A motor's holding brake needs a moving plate. Springs push it against a friction disc, and a magnet pulls it back.

- Magnet: pole rings from 32 to 50 mm and from 69 to 104 mm across. The inner one passes 0.86 mWb into the plate.
- Six springs of 65 N press on its back, on a 79 mm circle, at 0 degrees and every 60.
- Disc: its lining bears from 69 to 85 mm across.
- Three fixed posts, 8 mm across, stand on a 94 mm circle at 30, 150 and 270 degrees. The plate slides along them by 0.2 to 0.35 mm, and they keep it from turning.
- A hub 35 mm across turns in the middle.
- Torque on the plate: 6.8 N m, half of the brake's.
- The gap must be even all round, and backlash small. We need 20,000 a year.

Flux decides the thickness. The 0.86 mWb spreads outward through the plate at the edge of the inner pole, 50 mm across. At 3.8 mm thick, that ring of steel has 597 mm² and works at 1.4 T, which mild steel S235 carries well.

The outline is flat and constant, so the plate is blanked in one stroke. Both faces are then ground, because a gap of 0.2 mm leaves no room for a bent blank.

It is 104 mm across, to cover the whole outer pole, with a 37 mm bore that clears the hub by 1 mm. Three notches open to the rim straddle the posts with 0.1 mm a side. They let the plate slide, at the price of about 0.24 degrees of backlash. Their floors stay 42.7 mm from the axis, just outside the lining, so it bears on an unbroken face. Shared evenly, the torque puts 6.8 / 0.047 / 3 = 48 N on each post.

CAD program (FreeCAD, mm):

```python
"""Armature."""

import FreeCAD as App
import Part
from FreeCAD import Vector

BRAKE_D = 104
BRAKE_PLATE_T = 3.8
ARMATURE_BORE = 37
SPACER_D = 8
SPACER_CIRCLE = 94
SPACER_ANGLE = 30
GUIDE_PLAY = 0.1

AXIS = Vector(0, 0, 1)


def guide_notch(angle):
    w, r, out = SPACER_D / 2 + GUIDE_PLAY, SPACER_CIRCLE / 2, BRAKE_D / 2 + 4
    inner = r - w - 0.2
    notch = Part.makeBox(out - inner, 2 * w, BRAKE_PLATE_T, Vector(inner, -w, 0))
    corners = [e for e in notch.Edges if e.BoundBox.ZLength > 1 and abs(e.CenterOfMass.x - inner) < 1e-4]
    return notch.makeFillet(w - 0.1, corners).rotated(Vector(), AXIS, angle)


GUIDE_ANGLES = [SPACER_ANGLE + a for a in (0, 120, 240)]

# The disc is turned so that its seam falls in the first notch
armature = Part.makeCylinder(BRAKE_D / 2, BRAKE_PLATE_T).rotated(Vector(), AXIS, SPACER_ANGLE)
armature = armature.cut(Part.makeCylinder(ARMATURE_BORE / 2, BRAKE_PLATE_T))
for a in GUIDE_ANGLES:
    armature = armature.cut(guide_notch(a))

result = armature
Part.show(result)
```
